The electronics of a robotic mower lie in an open tub under a screwed-on cover. This part keeps water out of the joint.

- The tub's rim is flat and 4 mm wide. From the middle of its front edge, its outer corners lie at (±157, 0) with radius 20, (±157, −281) with radius 25, and (±62, −412) with radius 14 mm.
- The cover has a groove over the rim, from 1 mm outside it (3 mm along the rear edge) to 1 mm inside it. The groove's floor stops 4 mm above the rim.
- Ten screws close the cover. They are up to 135 mm apart, but 274 mm along the front edge. It must not bow between them.
- Hose jets, wet grass, summer heat; the cover is opened now and then for repair and closed on the same seal.
- 50,000 a year.

A long joint between two plastic mouldings is never quite flat, so the seal has to be soft and tall enough to follow it. I choose closed-cell EPDM foam, 5.6 mm high. The closed cover leaves 4 mm, so the foam is squeezed by 1.6 mm or 29%, and a local gap of half a millimetre still leaves it pressed.

It is 5 mm wide: half a millimetre over the rim on each side, and at least half a millimetre free in the groove on each side, where it can bulge. At about 0.05 N/mm² on 1.3 m of 4 mm rim, it pushes back with some 260 N. About 55 N of that lies between the two front screws, which is little for the cover to hold straight.

I mould it as one closed ring that follows the rim's corners. A strip cut to length would have a butt joint, and that is where it would leak. Cutting the ring from sheet would waste nearly all of the sheet.

Nothing in its shape holds the ring up in the groove: it is at least 1 mm narrower than the groove, and would drop out or be pinched as the cover is lowered on to the tub. So I have its top glued to the groove's floor, all round, before the cover first goes on; it then stays there when the cover is opened. The glue must hold on EPDM and be free of solvent, which could craze the cover. None goes on the rim, so that the cover still lifts off.

The part in FreeCAD (millimetres):

```python
"""Rim seal, drawn unsqueezed. The middle of the rim's front edge lies at (0, 58, 221); y points forward and z up."""

import math
import FreeCAD as App
import Part
from FreeCAD import Vector

SHELL = 4  # wall of the tub and the cover, and so the rim's width
TUB_RIM = 221
DECK = 229
TUB_HALF = [(62, -354, 14), (157, -223, 25), (157, 58, 20)]


def both(half):
    """The whole of an outline or a pattern, from its right half."""
    return [*half, *[(-p[0], *p[1:]) for p in reversed(half) if p[0]]]


def outline(points, level):
    """The face of an outline with its corners rounded."""
    corners = [Vector(x, y, level) for x, y, radius in points]
    turns = []
    for k, corner in enumerate(corners):
        a = (corners[k - 1] - corner).normalize()
        b = (corners[(k + 1) % len(corners)] - corner).normalize()
        radius, half = points[k][2], math.acos(a.dot(b)) / 2
        reach = radius / math.tan(half)
        middle = corner + (a + b).normalize() * (radius / math.sin(half) - radius)
        turns.append((corner + a * reach, middle, corner + b * reach))
    edges = []
    for k, (start, middle, end) in enumerate(turns):
        edges.append(Part.LineSegment(turns[k - 1][2], start).toShape())
        edges.append(Part.Arc(start, middle, end).toShape())
    return Part.Face(Part.Wire(edges))


def block(points, by, start, end):
    """Extrudes an outline, moved outward by a distance, from start to end."""
    return outline(points, start).makeOffset2D(by).extrude(Vector(0, 0, end - start))


rim = both(TUB_HALF)
# its top is glued to the floor of the cover's groove
seal = block(rim, 0.5, TUB_RIM - 1.6, DECK - SHELL)  # the rim squeezes it by 29 %
seal = seal.cut(block(rim, -(SHELL + 0.5), TUB_RIM - 3, DECK))

result = seal.removeSplitter()
Part.show(result)
```
